A servo motor turns a robot's forearm through a gear train that starts beyond the end of the motor's shaft. Design the first gear. Depths count from the motor's mounting face.
- The shaft is 24 mm in diameter and ends at 55 mm. Its key, 8 mm wide and 7 mm high, lies from 26 to 54 mm.
- The mating gear has 55 teeth of module 2, 20° pressure angle, and lies from 78 to 94 mm deep, with its axis 85 mm away.
- A plug bolted to the shaft's end retains the gear. Its body is 23.9 mm in diameter. Its rim, 32 mm across and 4 mm thick, must not stand out beyond 94 mm.
- The gear enters through a 98 mm hole.
- Peak torque is 33 N m, top speed 3,000 rpm, and the direction reverses constantly. It runs in grease.
- 1,500 a year.

A centre distance of 85 mm with 55 teeth of module 2 leaves 30 teeth for the pinion. At 33 N m the tooth force is 33 / 0.030 = 1,100 N. Over 16 mm of width that bends the teeth with about 100 MPa, which suits hobbed and case-hardened 16MnCr5.

The teeth start 23 mm beyond the shaft's end, so a hub of 40 mm reaches back over the shaft. The whole piece is 71 mm long and grips 32 mm of shaft, past the full key. A loose fit would let such an overhung gear rock. The bore is 0.02 mm under the shaft's size instead: at 150 °C it opens by 0.036 mm and slides on.

The keyway runs right through, so it can be broached. A recess of 33 mm by 4 mm in the front face sinks the plug's rim flush. Each tooth is 0.05 mm thin for backlash.

CAD program (CadQuery, mm):

```python
"""J4 pinion. z = 0 is its front face, 94 mm deep from the motor's mounting face; z runs back toward the motor."""

from math import acos, cos, degrees, pi, radians, sin, tan
import cadquery as cq

TIGHT = 0.02  # off the ground bore of a keyed gear, which is warmed and pushed onto its shaft
LEAD = 0.5  # lead-in chamfer
KEY = (8, 7, 4)


def polar(radius, angle):
    return radius * cos(radians(angle)), radius * sin(radians(angle))


def keyway_top(d):
    return d / 2 - KEY[2] + KEY[1] + 0.3


PRESSURE_ANGLE, BACKLASH = 20, 0.05  # degrees; off the thickness of each tooth, mm
PLUG_RIM, PLUG_RIM_T = 8, 4


def half_tooth(module, teeth, radius, backlash=BACKLASH):
    """Half the angle that an involute tooth takes up at a radius."""
    pitch, angle = module * teeth / 2, radians(PRESSURE_ANGLE)
    roll = acos(min(pitch * cos(angle) / radius, 1))
    return degrees((pi * module / 2 - backlash) / 2 / pitch + tan(angle) - angle - tan(roll) + roll)


def tip(module, teeth):
    return module * (teeth + 2)


GEAR_W, m = 16, 2
count = 30
shaft, hub, length = 24, 40, 71

tip_r = tip(m, count) / 2
hub_r = hub / 2
bore_r = (shaft - TIGHT) / 2
recess_r = (shaft + PLUG_RIM + 1) / 2  # for the rim of the plug

wheel = (
    cq.Workplane("XZ")
    .polyline([
        (tip_r - LEAD, 0),
        (tip_r, LEAD),
        (tip_r, GEAR_W - LEAD),
        (tip_r - LEAD, GEAR_W),
        (hub_r, GEAR_W),
        (hub_r, length - LEAD),
        (hub_r - LEAD, length),
        (bore_r + LEAD, length),
        (bore_r, length - LEAD),
        (bore_r, PLUG_RIM_T + LEAD),
        (bore_r + LEAD, PLUG_RIM_T),
        (recess_r, PLUG_RIM_T),
        (recess_r, LEAD),
        (recess_r + LEAD, 0),
    ])
    .close()
    .revolve(360, (0, 0), (0, 1))
)

radii = [m * (count / 2 + h) for h in (-1.25, -0.65, -0.1, 0.5, 1.1)]
flank = [polar(r, 180 / count - half_tooth(m, count, r)) for r in radii]
other = [(x, -y) for x, y in flank]
tooth_gap = (
    cq.Workplane("XY")
    .moveTo(*flank[0])
    .spline(flank[1:], includeCurrent=True)
    .lineTo(*other[-1])
    .spline(other[-2::-1], includeCurrent=True)
    .close()
    .extrude(GEAR_W)
)
gaps = (
    cq.Workplane("XY")
    .polarArray(0, 180 / count, 360, count)
    .eachpoint(lambda loc: tooth_gap.val().moved(loc))
)

# the keyway and the first tooth point to +x
keyway = (
    cq.Workplane("XY", origin=(0, 0, -1))
    .box(keyway_top(shaft), KEY[0], length + 2, centered=(False, True, False))
)

result = wheel.cut(gaps).cut(keyway)
```
